A 64 kg battery pack stands on the floor of a cart's equipment box, and two of these hold it down and keep it from sliding along the track.

Datum: the pack's centre line, at floor level. The pack is 400 mm along the track and 200 high. Leave 4 mm round it for foam pads, which are stuck to your part; those at the sides are centred 40 mm above the floor. The floor has M6 threads 226 mm each side of the centre line. Other fittings begin 245 mm out, and the lids' ribs hang 235 mm above the floor.

Reckon with a jolt of 1 g along the track, so 320 N on each one. The pack comes out for service from above. 120 a year.

The pack has to lift straight out, so the holder must come off in one piece with a few screws. A hat shape does that: over the top, down both sides, and out to a foot at each end with one M6 screw. It is laser cut from 3 mm S235, 40 mm wide, folded four times and zinc plated.

Inside it is 408 mm wide and 204 high, the pack plus 4 mm for the pads. The feet end 238 mm from the centre line, 7 short of the next fittings, and the top is at 207, well under the ribs.

A jolt pushes on one leg through its low pad. Taken as a plain cantilever, 320 N x 40 mm on a 40 x 3 section gives about 210 MPa, just under yield. The top band ties that leg to the other, so the real figure is lower. A pad at half height would more than double it.

The model, in CadQuery:

```python
"""Battery strap."""

import cadquery as cq

SIDES = (-1, 1)
BATTERY = (-830, 390)
BATTERY_SIZE = (520, 400, 200)
STRAP_X, STRAP_W, STRAP_T, STRAP_FOOT, STRAP_SCREW_OUT = (-950, -720), 40, 3, 34, 22
BATTERY_ROOM = 4
STRAP_RISE = BATTERY_SIZE[2] + BATTERY_ROOM
CLEARANCE = {3: 3.4, 4: 4.5, 5: 5.5, 6: 6.6, 8: 9, 10: 11, 12: 13.5, 16: 17.5}
STRAP_SCREWS = [(x, BATTERY[1] + s * (BATTERY_SIZE[1] / 2 + BATTERY_ROOM + STRAP_SCREW_OUT)) for x in STRAP_X for s in SIDES]


def hat(width, rise, foot, t):
    """Outline of a hat section: inside width, height under its top, and feet."""
    half = [
        (width / 2 + t, rise + t),
        (width / 2 + t, t),
        (width / 2 + foot, t),
        (width / 2 + foot, 0),
        (width / 2, 0),
        (width / 2, rise),
    ]
    return half + [(-u, v) for u, v in reversed(half)]


STRAP_WIDTH = BATTERY_SIZE[1] + 2 * BATTERY_ROOM
BEND_REACH = STRAP_WIDTH / 2 + 2 * STRAP_T  # the bends lie within this, the ends of the feet beyond

strap = (
    cq.Workplane("YZ")
    .polyline(hat(STRAP_WIDTH, STRAP_RISE, STRAP_FOOT, STRAP_T))
    .close()
    .extrude(STRAP_W / 2, both=True)
)

# Inside of the bends, with a radius of one thickness
strap = (
    strap.edges("|X")
    .filter(lambda e: abs(e.Center().y) < BEND_REACH and STRAP_T / 2 < e.Center().z < STRAP_RISE + STRAP_T / 2)
    .fillet(STRAP_T)
)

# Outside of the bends
strap = (
    strap.edges("|X")
    .filter(
        lambda e: abs(e.Center().y) < BEND_REACH
        and not STRAP_T / 2 < e.Center().z < STRAP_RISE + STRAP_T / 2
    )
    .fillet(2 * STRAP_T)
)

screw_holes = (
    cq.Workplane("XY")
    .pushPoints([(0, y - BATTERY[1]) for _, y in STRAP_SCREWS[:2]])
    .circle(CLEARANCE[6] / 2)
    .extrude(2 * STRAP_T, both=True)
)

result = strap.cut(screw_holes)
```
